First gear of a two-stage reduction in a model aircraft's retract. Heights are measured from the motor's face.

- Motor shaft: 1.5 mm, ground and plain, ending at 4.6 mm. The motor's boss, 4.7 mm across, ends at 1.5 mm.
- Ratio 2.5:1 to a wheel on an axis 5.25 mm away. Its teeth lie from 2.8 to 4.8 mm, and it will be cut to match this gear.
- Another wheel turns across the shaft's end, at 5.1 mm.
- 3.5 mN m stalled; 20,000 rpm free.
- Light grease.
- The finest hob at hand is module 0.3, 20 degrees.
- 20,000 a year.

Centres and ratio settle the tooth count. At module 0.3, 5.25 = 0.3 x (z + 2.5z) / 2, so z is 10.

Ten teeth at 20 degrees would be undercut, so the profile is shifted by +0.4. The matching wheel takes -0.4, which keeps the centres at 5.25 mm. The tip is then 3.84 mm across and the root 2.49 mm.

The bore is 1.48 mm, a 0.02 mm press on the ground shaft, and leaves 0.5 mm of metal under the teeth. No hub or screw is needed for 3.5 mN m.

The gear is 2.3 mm wide. It ends flush with the shaft, 0.5 mm short of the next wheel, and overlaps its own wheel by 1.8 mm. Tooth force is only 3.5 mN m / 1.5 mm = 2.3 N, so free-cutting brass C360 serves; it is turned from bar and hobbed.

The part in build123d (millimetres):

```python
"""Motor pinion.

z = 0 is the end flush with the shaft's, 4.6 mm from the motor's face. z runs toward the motor, so the bore's lead-in faces it.
"""

import math
from build123d import *

LIGHT_PRESS = 0.02
MOTOR_SHAFT_D = 1.5
MODULE = 0.3
PRESSURE_ANGLE, SHIFT, BACKLASH = 20, 0.4, 0.025
PINION_TEETH = 10
MOTOR_PINION_W = 2.3
GEAR_CHAMFER = 0.1


def polar(radius, angle):
    return radius * math.cos(math.radians(angle)), radius * math.sin(math.radians(angle))


def turned(profile):
    """A solid of revolution about z from (diameter, z) corners."""
    with BuildPart() as piece:
        with BuildSketch(Plane.XZ):
            Polygon(*[(d / 2, z) for d, z in profile], align=None)
        revolve(axis=Axis.Z)
    return piece.part


def tip_d(teeth, shift):
    return MODULE * (teeth + 2 + 2 * shift)


def involute_gear(teeth, shift):
    """Outline of a spur gear, with a tooth on +x."""
    alpha, pitch_r = math.radians(PRESSURE_ANGLE), MODULE * teeth / 2
    base_r, tip_r = pitch_r * math.cos(alpha), tip_d(teeth, shift) / 2
    root_r = tip_r - 2.25 * MODULE
    thickness = MODULE * (math.pi / 2 + 2 * shift * math.tan(alpha)) - BACKLASH

    def half_angle(r):
        roll = math.acos(min(base_r / r, 1))
        return math.degrees(thickness / (2 * pitch_r) + math.tan(alpha) - alpha - math.tan(roll) + roll)

    start_r, step = max(base_r, root_r), 360 / teeth
    flank = [start_r + (tip_r - start_r) * f for f in (0, 0.15, 0.4, 0.7, 1)]
    with BuildSketch() as outline:
        with BuildLine():
            for middle in (k * step for k in range(teeth)):
                for side in (-1, 1):
                    Spline(*[polar(r, middle + side * half_angle(r)) for r in flank])
                    if root_r < base_r:
                        Line(polar(root_r, middle + side * half_angle(base_r)), polar(base_r, middle + side * half_angle(base_r)))
                CenterArc((0, 0), tip_r, middle - half_angle(tip_r), 2 * half_angle(tip_r))
                CenterArc((0, 0), root_r, middle + half_angle(start_r), step - 2 * half_angle(start_r))
        make_face()
    return outline.sketch


def gear(teeth, shift, width, bore, hub_d=0, hub_l=0):
    """Teeth from z = 0 to width, a hub beyond them, and a lead-in at the bore's far end."""
    with BuildPart() as wheel:
        extrude(involute_gear(teeth, shift), width)
        if hub_l:
            c, end = GEAR_CHAMFER, width + hub_l
            add(turned([(0, width), (hub_d, width), (hub_d, end - c), (hub_d - 2 * c, end), (0, end)]))
        with Locations((0, 0, width + hub_l)):
            CounterSinkHole(bore / 2, bore / 2 + GEAR_CHAMFER, counter_sink_angle=90)
    return wheel.part


MOTOR_PINION = dict(teeth=PINION_TEETH, shift=SHIFT, width=MOTOR_PINION_W, bore=MOTOR_SHAFT_D - LIGHT_PRESS)

result = gear(**MOTOR_PINION)
```
